In a pipetting machine the head must hang from the lift's ball nut with 4 mm of free travel, so that a hand under it trips a sensor before the full thrust arrives; this part sits under the nut's flange and carries the head. From the screw axis, the nut has a 24 mm body and four M4 screws on a 22.6 mm square; the head hangs on two shoulder screws at x ±21 mm, with shoulders 6 x 20 mm and 10 mm heads, standing on a bracket below, and under each head a spring of 8.4 mm outside diameter works at 14 mm length with 35 N; a 3 x 30 mm pin at x 18, y -7 must end 25.5 mm below the part. Yearly need is 150; the drive can stall at 1,300 N either way, and the space is 58 mm wide and reaches from y -24.5 to 22.

Shoulders of 20 mm less 4 mm of free travel give a thickness of 16 mm. The block is milled from aluminium, 56 x 42 mm, so it slides 1 mm clear of the walls at its ends.

Pressing down, it only passes the nut's force on to the bracket. Pulling up is harder on it, because each spring needs a seat right under a screw head. The seats are 8.6 mm wide, so the 10 mm heads bear on a ring only 0.7 mm wide. That is 20 mm² each, and 650 / 20 = 32 MPa, which the alloy bears.

The seats are 14 mm deep, which sets the springs' working length and leaves a 2 mm floor with a 6.3 mm hole for the shoulder.

The sensor pin is pressed into a blind hole from below until it meets the floor. A depth of 4.5 mm leaves 25.5 mm standing out, so the drilled depth sets the trip point and nobody has to adjust it.

The model, in FreeCAD:

```python
"""Nut carrier."""

import FreeCAD as App
import Part
from FreeCAD import Vector
from math import sqrt

UP = Vector(0, 0, 1)
DOWN = Vector(0, 0, -1)


def grid(xs, ys):
    return [(x, y) for y in ys for x in xs]


def row(count, pitch, middle=0):
    return [middle + (k - (count - 1) / 2) * pitch for k in range(count)]


def square(side, x=0, y=0):
    return grid(row(2, side, x), row(2, side, y))


PRESS = 0.02
DOWEL_D = 3
FLAG_IN = 4.5
SENSOR_BEAM = 11
ARM_XS = row(2, 68)
PLATE_T = 10
BALL_NUT_PITCH = 32 / sqrt(2)
ARM_INSIDE = ARM_XS[1] - PLATE_T / 2
CARRIER_T = 16
HANGERS = grid(row(2, 42), [0])
NUT_BORE = 24.5
BALANCE_D = 8.4
BALANCE_L = 14
OVERLOAD_FLAG = (ARM_INSIDE - SENSOR_BEAM, -7)


def slab(xs, ys, zs):
    """A rectangle between two x and two y, extruded between two heights."""
    return Part.makeBox(xs[1] - xs[0], ys[1] - ys[0], zs[1] - zs[0], Vector(xs[0], ys[0], zs[0]))


def about(size, middle=0):
    return row(2, size, middle)


def drill(shape, points, z, d, depth, out=UP):
    """Holes from a face that looks toward out."""
    return shape.cut([Part.makeCylinder(d / 2, depth, Vector(x, y, z), -out) for x, y in points])


carrier = slab(about(2 * ARM_INSIDE - 2), about(42), (0, CARRIER_T))
carrier = drill(carrier, [(0, 0)], CARRIER_T, NUT_BORE, CARRIER_T)
carrier = drill(carrier, square(BALL_NUT_PITCH), CARRIER_T, 4, CARRIER_T)
carrier = drill(carrier, HANGERS, CARRIER_T, 6.3, CARRIER_T)
carrier = drill(carrier, HANGERS, CARRIER_T, BALANCE_D + 0.2, BALANCE_L)
carrier = drill(carrier, [OVERLOAD_FLAG], 0, DOWEL_D - PRESS, FLAG_IN, DOWN)  # the pin is pressed to the floor, which sets the trip

result = carrier
Part.show(result)
```
